Two load rollers of a pallet truck sit between a pair of side plates. Each plate hangs in a rocker by a short pivot, so that both rollers stay on the floor. This is that pivot.

Starting from the side plate's inner face and going outward:
- side plate, 10 mm thick, with a reamed 20 mm bore;
- a 1 mm gap;
- rocker plate, 10 mm thick, with a dry bush of 20 mm bore through its full thickness.

On the inner side, the rollers' end faces run 2.25 mm from the plate. The pivot carries up to 5.2 kN and swings slowly through about 60°. It must not work loose. There is no room for a screw or a clip, and the rollers go in after it. We need 1,200 a year.

With no space for a fastener, the neighbours have to keep the pivot in place. I give it a thin head and press it into the side plate from the inside; once the rollers are in, it has nowhere to go.

The head is 26 mm across and 1.5 mm thick, so it clears the rollers by 0.75 mm. Of the next 10 mm, which lie in the side plate, the first 2 mm are an undercut and the other 8 mm are ground to 20.03 mm, a light press fit in the reamed bore. The last 11 mm are 19.95 mm, run freely in the bush and end flush with the rocker plate, with a 1 mm chamfer to lead in.

Stress is low: 5,200 N acts 6 mm from the plate, which is 31 N·m, or 40 MPa in the stem. The chamfer leaves 9 mm of the stem bearing in the bush, which sees 5,200/(20 × 9) = 29 MPa. Wear decides the material, so it is turned from 42CrMo4, hardened where the bush runs, and ground on both seats. A grinding wheel cannot reach into a sharp corner: it would leave a radius of a few tenths of a millimetre between seat and head, which would hold the head off the plate and push it toward the rollers. So the seat has an undercut beside the head, 2 mm wide and 0.2 mm deep. Its root radius is 0.2 mm at most, so that nothing stands out beyond the seat and the head lies flat on the plate.

The part in CadQuery (millimetres):

```python
"""Trunnion. Pressed into its side plate from the inside. With the rollers in place, it cannot leave the rocker.

z is 0 at the side plate's inner face. The head stands on +z, and the stem runs outward along -z.
"""

import cadquery as cq

PLATE_T = 10
LINK_GAP = 1
PIN_D = 19.95
TRUNNION_SEAT, TRUNNION_HEAD = 20.03, (26, 1.5)


def profile(points):
    """Half the section of a turned piece, from (diameter, z) points."""
    return cq.Workplane("XZ").polyline([(d / 2, z) for d, z in points]).close()


TRUNNION_L = 2 * PLATE_T + LINK_GAP
UNDERCUT = (TRUNNION_SEAT - 0.4, -2, 0)  # diameter, from, to: the grinding wheel runs out here; root radius 0.2 at most
TRUNNION = [
    (0, -TRUNNION_L),
    (PIN_D - 2, -TRUNNION_L),
    (PIN_D, 1 - TRUNNION_L),
    (PIN_D, -PLATE_T),
    (TRUNNION_SEAT, -PLATE_T),
    (TRUNNION_SEAT, UNDERCUT[1]),
    (UNDERCUT[0], UNDERCUT[1]),
    (UNDERCUT[0], UNDERCUT[2]),
    (TRUNNION_HEAD[0], 0),
    TRUNNION_HEAD,
    (0, TRUNNION_HEAD[1]),
]

result = profile(TRUNNION).revolve(360, (0, 0, 0), (0, 1, 0))
```
